- Holds a hanging drone motor, for a rotor that turns clockwise, on the end of an arm tube. 80 a year.
- Datum: where rotor axis and tube axis cross; z up the rotor axis, the tube toward -x; mm.
- Tube: 30 outside, ends at x = -42; two opposite notches, 5 wide and 10 long. Their line must stand 3° off the y axis, turned right-handed about +x: this sets the rotor's lean.
- Motor: flat top at z = 11.5, on a fixed base 40 across that reaches down to z = 4; four M4 on a 32 circle, on the x and y axes; its turning bell is 71 across, from z = -20 to 2.
- The motor's three phase wires, 2.6 thick with 3.5 mm bullet plugs, run from the side of its base into the tube.
- Beyond 45 from the rotor's axis, the blades pass below z = -27.5.
- 70 N upward along the axis; two blades, up to 5,800 rpm, so the motor must be held stiffly against tilting.
- Rain, up to 40 °C; the motor needs air.

The shape joins a dome, a clamp and a wire way, in small numbers, so it is sintered in PA12 with the motor's seat level.

A 35 mm sleeve with a 2 mm slit grips the tube; two M3 screws close it. Two keys, 4.8 mm wide, enter the tube's notches. They are turned by the 3° of lean, so nobody has to align the motor by eye.

The motor's seat is 5.2 mm thick. From it a dome comes down round the bell, with 0.9 mm of air a side, to be checked under full load. Twelve open slots in the dome and more round its rim let heat out. Toward the tube the dome is solid over 62°, because the thrust passes there, and it keeps the wires off the bell.

A slotted plastic dome alone would let a two-bladed rotor rock. Two webs underneath tie the seat to the solid part. The clamp's lowest teeth end at z = -23, 4.5 mm above the blades.

The model, in FreeCAD:

```python
"""Motor mount CW."""

import math
import FreeCAD as App
import Part
from FreeCAD import Vector

TUBE_D = 30
MOTOR_ROLL = 3
MOUNT_R, MOUNT_IN_R, MOUNT_RIM_Z, MOUNT_TOP_Z, MOUNT_SEAT_Z, MOUNT_HUB_R, MOUNT_RIBS, MOUNT_SLOTS = 38, 36.5, (-0.5, 8), 16.7, 11.5, 20, 18, 12
SLEEVE_D, SLEEVE_X, TUBE_END_X, CLAMP_X, CLAMP_Z, CLAMP_Y = 35, -76, -42, (-68, -57), -17.5, 6.5
CLAMP_LOW, TOOTH_Z, TOOTH_L, MOUNT_SKIRT_X = -21.2, -23, 2.5, -17
NECK_POCKETS = [(-21.5, 0.7), (-33, 0.7), (-32, 7.5), (-21, 4.6)], [(-20.5, 6), (-31.5, 9), (-28, 15), (-18.5, 10)]  # the ribs run on into the sleeve
MOUNT_NECK = 31  # half the angle of the dome's solid part
MOUNT_WEBS = ((60, 37, 7), (120, 27, 9.8))
CLAMP_SLIT, CLAMP_NUT_Y, WIRE_WAY = 2, -5, (6, (4, 9.4))  # the way passes the motor's bullet plugs
NOTCH_W, NOTCH_L, KEY_PLAY = 5, 10, 0.1  # the mount's keys, in the notches at the tube's end, set the rotor's lean
MOTOR_PCD = 32
MOTOR_SCREW_Z = 14.5
BELL_Z = (-20, 2)
CLEAR = {2.2: 2.5, 2.9: 3.2, 3: 3.4, 4: 4.5, 5: 5.5}
O, X, Y, Z = Vector(0, 0, 0), Vector(1, 0, 0), Vector(0, 1, 0), Vector(0, 0, 1)


def cos(degrees):
    return math.cos(math.radians(degrees))


def sin(degrees):
    return math.sin(math.radians(degrees))


def outline(points):
    corners = [Vector(*p) for p in points]
    return Part.Face(Part.makePolygon(corners + corners[:1]))


def plate(points, start, end):
    """An outline in x and y, extruded from z = start to end."""
    return outline(level(points, start)).extrude(Z * (end - start))


def slab(points, start, end):
    """An outline in x and z, extruded from y = start to end."""
    return outline([(x, start, z) for x, z in points]).extrude(Y * (end - start))


def block(xs, ys, zs):
    return Part.makeBox(xs[1] - xs[0], ys[1] - ys[0], zs[1] - zs[0], Vector(xs[0], ys[0], zs[0]))


def rods(starts, way, d, length):
    """Bosses or holes of one size, each from its start along way."""
    return [Part.makeCylinder(d / 2, length, Vector(*p), way) for p in starts]


def turned(profile, start=0, angle=360):
    face = outline([(r, 0, z) for r, z in profile])
    if start:
        face = face.rotated(O, Z, start)
    return face.revolve(O, Z, angle)


def both(half):
    """An outline that is symmetric about its first axis, from its upper half."""
    return [*half, *((a, -b) for a, b in reversed(half))]


def circle_of(count, d, start=0):
    return [(d / 2 * cos(start + 360 * k / count), d / 2 * sin(start + 360 * k / count)) for k in range(count)]


def level(points, z):
    return [(p[0], p[1], z) for p in points]


sense = -1

low, high = MOUNT_RIM_Z
clamp = (SLEEVE_X + 1, TUBE_END_X - 3.2)

# The skirt from the rim down to the sleeve, and the clamp with a tooth at each end
mount = Part.makeCylinder(MOUNT_R, SLEEVE_D / 2 + low, Vector(0, 0, -SLEEVE_D / 2))
mount = mount.common(slab([(MOUNT_SKIRT_X, low), (-MOUNT_R - 1, low), (-MOUNT_R - 1, 1 - SLEEVE_D / 2), (1 - MOUNT_R, 1 - SLEEVE_D / 2)], -MOUNT_R, MOUNT_R))
mount = mount.fuse(rods([(SLEEVE_X, 0, 0)], X, SLEEVE_D, -SLEEVE_X - 31)).removeSplitter()
teeth = slab([(clamp[0], -12), (clamp[0], TOOTH_Z), (clamp[0] + 1, TOOTH_Z), (clamp[0] + TOOTH_L, CLAMP_LOW), (clamp[1] - TOOTH_L, CLAMP_LOW), (clamp[1] - 1, TOOTH_Z), (clamp[1], TOOTH_Z), (clamp[1], -12)],
             -CLAMP_Y - 1.5, CLAMP_Y + 1.5)
mount = mount.fuse(teeth).removeSplitter()
mount = mount.cut(turned([(0, -30), (MOUNT_IN_R, -30), (MOUNT_IN_R, high - 2.5), (MOUNT_HUB_R, MOUNT_SEAT_Z), (MOUNT_HUB_R, MOUNT_TOP_Z), (30, MOUNT_TOP_Z - 3.5), (41, 20), (0, 20)]))
dome = turned([(0, MOUNT_TOP_Z), (MOUNT_HUB_R, MOUNT_TOP_Z), (MOUNT_R - 2, high + 1.5), (MOUNT_R, high), (MOUNT_R, low), (MOUNT_IN_R - 0.1, low), (MOUNT_IN_R - 0.1, high - 2.6),
               (MOUNT_HUB_R + 0.5, MOUNT_SEAT_Z), (0, MOUNT_SEAT_Z)])
mount = mount.fuse(dome).removeSplitter()

# Cooling slots between the ribs, long and short in turn, and round the rim
slot = plate(both([(MOUNT_HUB_R + 1, 2.4), (31, 4.1), (34.5, 4.1), (34.5, 0.9), (28.5, 0.7)]), high - 3, high + 12)
slots = []
for k in range(MOUNT_RIBS):
    turn = 360 / MOUNT_RIBS * (k + 0.5)
    if abs(turn - 180) > MOUNT_NECK:
        slots.append(slot.rotated(O, Z, turn))
mount = mount.cut(slots)

# Toward the tube the dome is solid down to the bell, to carry the thrust and keep the wires off the rim
inner, under = MOUNT_HUB_R + 0.4, BELL_Z[1] + 0.9
neck = [(inner, under), (MOUNT_R - 1, under), (MOUNT_R - 1, high - 1), (inner, MOUNT_TOP_Z - 2)]
mount = mount.fuse(turned(neck, 180 - MOUNT_NECK, 2 * MOUNT_NECK)).removeSplitter()
for half_angle, outer, top in MOUNT_WEBS:
    web = [(inner, under), (outer, under), (outer, top), (inner, MOUNT_SEAT_Z + 0.3)]
    mount = mount.fuse(turned(web, 180 - half_angle, 2 * half_angle)).removeSplitter()
for sy in (1, -1):
    for pocket in NECK_POCKETS:
        mount = mount.cut(plate([(x, sy * y) for x, y in pocket], MOUNT_SEAT_Z, MOUNT_TOP_Z + 3))
rim_z = (low + high) / 2 - 0.5
rim_slot = block((MOUNT_R - 3, MOUNT_R + 1), (-4.75, 4.75), (rim_z - 1.4, rim_z + 1.4))
rim_count = MOUNT_SLOTS - 2
mount = mount.cut([rim_slot.rotated(O, Z, -135 + 300 / rim_count * k) for k in range(rim_count)])
recess = block((15.5 - 2.75, 15.5 + 2.75), (-5.5, 5.5), (MOUNT_TOP_Z - 1.5, MOUNT_TOP_Z + 1.5))
mount = mount.cut([recess.rotated(O, Z, 45 + 90 * k) for k in range(4)])
mount = mount.cut(rods(level(circle_of(4, MOTOR_PCD), MOUNT_SEAT_Z), Z, CLEAR[4], 8))
mount = mount.cut(rods(level(circle_of(4, MOTOR_PCD), MOTOR_SCREW_Z), Z, 8, 8))

# The slit clamp, and the way for the phase wires
mount = mount.cut(rods([(SLEEVE_X, 0, 0)], X, TUBE_D + 0.1, TUBE_END_X - SLEEVE_X))
key = block((TUBE_END_X - NOTCH_L + NOTCH_W / 2, TUBE_END_X), (TUBE_D / 2 - 2, TUBE_D / 2 + 1), (KEY_PLAY - NOTCH_W / 2, NOTCH_W / 2 - KEY_PLAY))
mount = mount.fuse([key.rotated(O, X, turn - MOTOR_ROLL * sense) for turn in (0, 180)]).removeSplitter()
mount = mount.cut(Part.makeCone(TUBE_D / 2 + 0.8, TUBE_D / 2, 0.8, Vector(SLEEVE_X, 0, 0), X))
mount = mount.cut(block((SLEEVE_X, TUBE_END_X - 2), (-CLAMP_SLIT / 2, CLAMP_SLIT / 2), (-30, 0)))
mount = mount.cut(block((clamp[1], TUBE_END_X - 2), (-20, 20), (-30, -7)))
mount = mount.cut(block((TUBE_END_X - 1, -MOUNT_HUB_R + 1), (-WIRE_WAY[0], WIRE_WAY[0]), WIRE_WAY[1]))
mount = mount.cut(rods([(x, -20, CLAMP_Z) for x in CLAMP_X], Y, CLEAR[3], 40))
mount = mount.cut(rods([(x, CLAMP_Y, CLAMP_Z) for x in CLAMP_X], Y, 6.4, 10))
for x in CLAMP_X:
    mount = mount.cut(slab([(x + a, CLAMP_Z + b) for a, b in circle_of(6, 6.6)], CLAMP_NUT_Y, -CLAMP_Y - 10))

result = mount.removeSplitter()
Part.show(result)
```
